Please design the gear that drives a welding carriage along its rack.

Take the datum on the shaft's axis, above the rack's middle, with x pointing away from the gearbox. The rack is stainless, module 1.5, 20°, 10 mm wide, and its pitch line lies 13.7 mm below the axis. That includes 0.2 mm for backlash.

The shaft is ground to 12.01 mm and ends at x 6. It has a 4 mm cross hole at x −10.5. A ball bearing's face lies at x −17; its inner ring is 17.1 mm across. The gearbox wall reaches x −15 around it, with a 22 mm hole.

The gear pushes with up to 440 N, both ways, at 10 rpm. Spatter and grit fall on the rack. We build 300 carriages a year.

An axis 13.7 mm over the pitch line, less 0.2 mm for backlash, gives a pitch radius of 13.5 mm: 18 teeth of module 1.5.

The teeth are 12 mm wide, so they cover the 10 mm rack with 1 mm over at each side. Over those 10 mm, 440 N gives a root stress of about 440 / (10 × 1.5 × 0.31) = 95 MPa. Grit is the greater enemy, so the gear is 42CrMo4, turned and hobbed, with induction-hardened teeth.

A 20 mm hub behind the teeth takes the cross pin. Its hole is 3.98 mm, so the pin is pressed into the hub. The torque is 5.9 N m, which loads each of the pin's two shear planes with 495 N, or 39 MPa.

The hub's last 2.5 mm is turned down to 16.5 mm. It passes through the wall's hole and touches only the bearing's inner ring.

The model, in FreeCAD:

```python
"""Pinion. The shaft's axis is z here: the program's z is the brief's x, from the same origin."""

import FreeCAD as App
import Part
from FreeCAD import Vector
from math import acos, cos, degrees, pi, radians, sin, tan

X, Z = Vector(1, 0, 0), Vector(0, 0, 1)
TIGHT = 0.02
LEAD_IN = 0.4
EDGE = 0.4
PRESSURE_ANGLE = 20
BACKLASH = 0.05


def polar(radius, angle):
    return Vector(radius * cos(radians(angle)), radius * sin(radians(angle)), 0)


RACK_MODULE = 1.5
PINION_TEETH, PINION_WIDTH = 18, 12
RIGHT_SEAT = 34
PINION_X = 59
PINION_PIN_X = PINION_X - 10.5


def spun(points):
    """Revolves a half section (radius, z) about z."""
    corners = [Vector(r, 0, z) for r, z in points]
    return Part.Face(Part.makePolygon(corners + corners[:1])).revolve(Vector(0, 0, 0), Z, 360)


def gear_outline(module, teeth, backlash=BACKLASH):
    """Involute teeth; one points along x."""
    angle = radians(PRESSURE_ANGLE)
    pitch_r = module * teeth / 2
    base_r, tip_r, root_r = pitch_r * cos(angle), pitch_r + module, pitch_r - 1.25 * module
    involute = lambda a: tan(a) - a
    thick = pi * module / 2 - backlash
    half = lambda r: degrees(thick / (2 * pitch_r) + involute(angle) - involute(acos(min(1, base_r / r))))
    low = max(base_r, root_r + 0.35 * module)
    radii, foot = (low, (low + tip_r) / 2, tip_r), half(low) + degrees(0.06 * module / root_r)
    edges = []
    for a in (360 * k / teeth for k in range(teeth)):
        rise = [polar(r, a - half(r)) for r in radii]
        fall = [polar(r, a + half(r)) for r in radii[::-1]]
        edges += [
            Part.LineSegment(polar(root_r, a - foot), rise[0]).toShape(),
            Part.Arc(*rise).toShape(),
            Part.LineSegment(rise[-1], fall[0]).toShape(),
            Part.Arc(*fall).toShape(),
            Part.LineSegment(fall[-1], polar(root_r, a + foot)).toShape(),
            Part.LineSegment(polar(root_r, a + foot), polar(root_r, a + 360 / teeth - foot)).toShape(),
        ]
    return Part.Face(Part.Wire(edges))


back = RIGHT_SEAT + 8 - PINION_X
gear = gear_outline(RACK_MODULE, PINION_TEETH).extrude(Z * PINION_WIDTH)
gear.translate(Vector(0, 0, -PINION_WIDTH / 2))

seat_r, hub_r = 16.5 / 2, 20 / 2
shoulder = back + 2.5
hub_end = -PINION_WIDTH / 2 + 1  # runs 1 into the gear
hub = spun([
    (0, back),
    (seat_r - EDGE, back),
    (seat_r, back + EDGE),
    (seat_r, shoulder),
    (hub_r - EDGE, shoulder),
    (hub_r, shoulder + EDGE),
    (hub_r, hub_end),
    (0, hub_end),
])
part = gear.fuse(hub).removeSplitter()

bore_r = 12.03 / 2
bore = Part.makeCylinder(bore_r, PINION_WIDTH / 2 - back + 2, Vector(0, 0, back - 1), Z)
lead_in = Part.makeCone(bore_r + LEAD_IN, bore_r, LEAD_IN, Vector(0, 0, back), Z)
pin_hole = Part.makeCylinder((4 - TIGHT) / 2, 24, Vector(-12, 0, PINION_PIN_X - PINION_X), X)
part = part.cut(bore).cut(lead_in).cut(pin_hole)

result = part
Part.show(result)
```
